Behind the left front of a delivery robot's shell sits a 1 W lamp, which needs a tinted window that keeps out rain. The shell is 2.5 mm thick. Its front is bowed to a 560 mm radius, with the foremost line 296 mm ahead of the robot's middle. The opening's corners, as distance left of the middle and height above the floor, are (105, 528), (198, 532), (198, 491), (152, 489), (138, 497) and (105, 497) mm, each rounded to 6 mm. The lamp's tip is at (162, 511), 255 mm ahead of the middle. The window may not stand proud of the shell, and nothing may show around it. We need 50 a year.

The pane has to follow a curved wall, pass light and seal an irregular opening. Tinted resin, resin printed, gives the curve and the colour without a mould for 50 pieces a year.

The visible part fills the opening with a 0.6 mm gap all round, and its face lies 0.3 mm below the shell's, so a small error in the glue line doesn't make it stand proud. Behind the wall a flange reaches 4 mm past the opening. It is 1.65 mm thick and follows the shell's inner face at 0.15 mm, which leaves room for the glue. The flange covers the gap from behind and gives a continuous bond against rain.

Pane and flange together are 4 mm thick. That leaves more than 9 mm to the lamp.

CAD program (build123d, mm):

```python
"""Window left."""

import functools
import math
from build123d import *

WALL, SEAM = 2.5, 0.6
NOSE_X, SIDE_Y, TAIL_X = -296, 222, 240
HULL = [(285, -218, 202, 172), (305, -240, 207.5, 188), (325, -256, 211.5, 201), (355, -272, 215.5, 215), (390, -283, 219, 227),
        (420, -289, 221.2, 234), (445, -292.5, SIDE_Y, 238), (465, -294.5, SIDE_Y, 239.6), (485, -295.6, SIDE_Y, TAIL_X),
        *[(z, NOSE_X, SIDE_Y, TAIL_X) for z in (510, 540, 575, 615)]]
NOSE_BOW, CORNER = 560, 30
WINDOW = [(105, 528), (198, 532), (198, 491), (152, 489), (138, 497), (105, 497)]


def outline(points, radius=0):
    """A closed outline; a third number rounds that corner, radius all the others."""
    with BuildSketch() as sketch:
        with BuildLine():
            Polyline(*[p[:2] for p in points], close=True)
        make_face()
        for p in points:
            if r := (p[2] if len(p) > 2 else radius):
                fillet(sketch.vertices().sort_by_distance((*p[:2], 0))[0], r)
    return sketch.face()


def prism(face, axis, start, end):
    """An outline drawn in (y, z), (x, z) or (x, y), run along x, y or z."""
    plane, way = {"x": (Plane.YZ.offset(start), (1, 0, 0)), "y": (Plane.XZ.offset(-start), (0, 1, 0)), "z": (Plane.XY.offset(start), (0, 0, 1))}[axis]
    return Solid.extrude(plane * face, Vector(way) * (end - start))


def grown(face, by):
    return Face(face.outer_wire().offset_2d(by))


def left(points):
    return [(-p[0], *p[1:]) for p in points]


def plan(nose, half, tail, bow=NOSE_BOW, r=CORNER):
    """The hull seen from above: a bowed nose, straight sides and tail, round corners."""
    centre = Vector(nose + bow, 0)
    hub = centre + Vector(-math.sqrt((bow - r) ** 2 - (half - r) ** 2), half - r)
    touch = centre + (hub - centre) * (bow / (bow - r))
    with BuildSketch() as sketch:
        with BuildLine():
            ThreePointArc((touch.X, -touch.Y), (nose, 0), touch)
            for side in (1, -1):
                RadiusArc((touch.X, side * touch.Y), (hub.X, side * half), side * r)
                Line((hub.X, side * half), (tail - r, side * half))
                RadiusArc((tail - r, side * half), (tail, side * (half - r)), side * r)
            Line((tail, half - r), (tail, r - half))
        make_face()
    return sketch.face()


@functools.cache
def hull(inset=0.0):
    sections = []
    for k, (z, *row) in enumerate(HULL):
        a, b = HULL[max(k - 1, 0)], HULL[min(k + 1, len(HULL) - 1)]
        sizes = [v + way * inset * math.hypot(1, (q - p) / (b[0] - a[0])) for v, way, p, q in zip(row, (1, -1, -1), a[1:], b[1:])]
        sections.append(Pos(0, 0, z) * plan(*sizes, NOSE_BOW - inset, CORNER - inset).outer_wire())
    return Solid.make_loft(sections)


def window_outline():
    return outline(left(WINDOW), 6)


def inlay(face):
    """A pane that fills an opening of the front wall, on a flange that is glued behind it."""
    with BuildPart() as flange:
        add(prism(grown(face, 4), "x", -320, -225))
        add(hull(WALL + 0.15), mode=Mode.INTERSECT)
    with BuildPart() as pane:
        add(prism(grown(face, -SEAM), "x", -320, -225))
        add(hull(0.3), mode=Mode.INTERSECT)
        add(flange.part)
        add(hull(WALL + 1.8), mode=Mode.SUBTRACT)
    return pane.part


@functools.cache
def make_window_left():
    return inlay(window_outline())


result = make_window_left()
```
